- Front plate of the boxed sensor head that ties together the two posts of a pallet truck's guard. A back plate and edge strips will follow its outline.
- Datum: truck centreline, floor.
- Posts: inner faces 358 mm each side, tops at 1,964.
- A sensor bracket 120 wide is welded on in the middle, from 1,945 to 2,086 high. Leads with 15 mm plugs pass into it.
- The navigation lidar ahead of the plate looks out all round from 2,123 upward.
- Warning lamp: M4 fixings 35 each side at 1,646; its lead enters at 1,616 through a bush for a 22 mm hole.
- Name plate: M4 at 249 each side, 1,557 high.
- A side camera will stand 63 to 95 mm right of the centreline, near 1,735 high.
- Sideways pushes on the guard must not rack it.
- Number: 200 a year.

To stop racking, the head needs two ties between the posts and a stiff joint to each. I cut crossbar, central column and arch from one 3 mm sheet of DC01, so no seam crosses the corners where they meet.

The crossbar is 50 to 60 mm deep along most of its span and grows to 85 mm at the posts, where a racking frame bends most. The arch rises from the post tops to the column. The column is 120 mm wide, like the sensor bracket, and ends at 2,120 mm, just below the lidar's view. The openings beside it save weight and leave room for the side camera.

A slot of 70 x 44 mm behind the bracket passes the plugs. The lamp gets two 5.4 mm holes for clinch nuts and the 22 mm bush hole; the name plate's holes are tapped. The column also has a five-sided window from 1,668 to 1,750 mm.

The model, in build123d:

```python
"""Head front."""

import math
from build123d import *

CLINCH_HOLE = 5.4  # M4 self-clinching nuts
CABLE_HOLE = 22
POST_X = 358
POST_TOP = 1964
HEAD_T = 3
COLUMN_X, COLUMN_TOP, BAR_TOP, BAR_END_Z = 60, 2120, 1596, 1511
HALF_ARCH = [(POST_X, POST_TOP), (215, 2050, 750), (COLUMN_X, 2080, 3), (COLUMN_X, COLUMN_TOP, 3)]
HALF_BAR = [(127, 1536, 3), (150, 1546, 3), (285, 1546, 3), (340, BAR_END_Z)]
WINDOW_PATH = [(POST_X, BAR_TOP), (COLUMN_X, BAR_TOP, 3), (COLUMN_X, 1993, 3), (205, 1990, 600), (POST_X, 1928)]
LINING_X = 38  # a plug passes between lining and column
LINING_PATH = [(0.3, 1750), (LINING_X, 1715, 3), (LINING_X, 1668, 3), (0.3, 1668)]
BAR_SCREWS = [(x, 1557) for x in (-249, 249)]  # for a name plate
BEAK_CAMERA_Z = 2025
LINE_LAMP_Z = 1646
LINE_LAMP_SCREW = 35
LINE_LAMP_INLET_Z = 1616


def polar(radius, angle, centre=(0, 0)):
    return (centre[0] + radius * math.cos(math.radians(angle)), centre[1] + radius * math.sin(math.radians(angle)))


def heading(a, b):
    return math.degrees(math.atan2(b[1] - a[1], b[0] - a[0]))


def mirrored(path):
    """The other half of a symmetric path, in running order."""
    return [(-p[0], *p[1:]) for p in reversed(path)]


def turn_at(path, k):
    """The angle by which a path turns to the left at its corner k."""
    a, b, c = path[k - 1], path[k], path[(k + 1) % len(path)]
    return (heading(b, c) - heading(a, b) + 180) % 360 - 180


def sheet_face(path, t, far=False):
    """A face of sheet that lies to the left of the path; a third number is the inside radius of a bend."""
    out = []
    for k, p in enumerate(path):
        turn = turn_at(path, k) if 0 < k < len(path) - 1 else 0
        way = heading(path[k - 1], p) if k else heading(p, path[1])
        point = polar(t * far / math.cos(math.radians(turn / 2)), way + turn / 2 + 90, p)
        out.append((*point, p[2] + t * ((turn > 0) != far)) if len(p) > 2 else point)
    return out


def rounded_corner(path, k):
    """Start, middle and end of the arc at corner k."""
    p, turn = path[k], turn_at(path, k)
    way, half = heading(path[k - 1], p), math.radians(abs(turn) / 2)
    reach, sag = p[2] * math.tan(half), p[2] * (1 / math.cos(half) - 1)
    return polar(-reach, way, p), polar(sag, way + turn / 2 + math.copysign(90, turn), p), polar(reach, way + turn, p)


class Outline(BaseSketchObject):
    """A polygon; a corner with a third number is rounded to that radius."""

    def __init__(self, *corners, mode=Mode.ADD):
        arcs = [rounded_corner(corners, k) if len(p) > 2 else (p,) for k, p in enumerate(corners)]
        edges = []
        for arc, following in zip(arcs, arcs[1:] + arcs[:1]):
            if len(arc) == 3:
                edges.append(Edge.make_three_point_arc(*arc))
            edges.append(Edge.make_line(arc[-1], following[0]))
        face = Face(Wire(edges))
        super().__init__(face if face.normal_at().Z > 0 else -face, mode=mode)


SIDES = (-1, 1)  # left and right as seen from the front
ARCH_PATH, BAR_PATH = HALF_ARCH + mirrored(HALF_ARCH), mirrored(HALF_BAR) + HALF_BAR


def head_plate():
    """Crossbar, column and arch in one outline."""
    side, lining, bar = sheet_face(WINDOW_PATH, HEAD_T), sheet_face(LINING_PATH, HEAD_T), sheet_face(BAR_PATH, HEAD_T)
    with BuildPart() as plate:
        with BuildSketch(Plane.XZ):
            Outline((-POST_X, BAR_END_Z), *bar, (POST_X, BAR_END_Z), *side, *sheet_face(ARCH_PATH, HEAD_T), *mirrored(side))
            Outline((0, lining[0][1]), *lining[1:-1], *mirrored(lining[1:-1]), mode=Mode.SUBTRACT)
        extrude(amount=HEAD_T)
    return plate.part


LINE_LAMP_SCREWS = [(s * LINE_LAMP_SCREW, LINE_LAMP_Z) for s in SIDES]

with BuildPart() as plate:
    add(head_plate())
    with BuildSketch(Plane.XZ):
        with Locations(*LINE_LAMP_SCREWS):
            Circle(CLINCH_HOLE / 2)
        with Locations(*BAR_SCREWS):
            Circle(2)
        with Locations((0, LINE_LAMP_INLET_Z)):
            Circle(CABLE_HOLE / 2)
        with Locations((0, BEAK_CAMERA_Z - 5)):
            SlotOverall(70, 44)
    extrude(amount=HEAD_T, mode=Mode.SUBTRACT)

result = plate.part
```
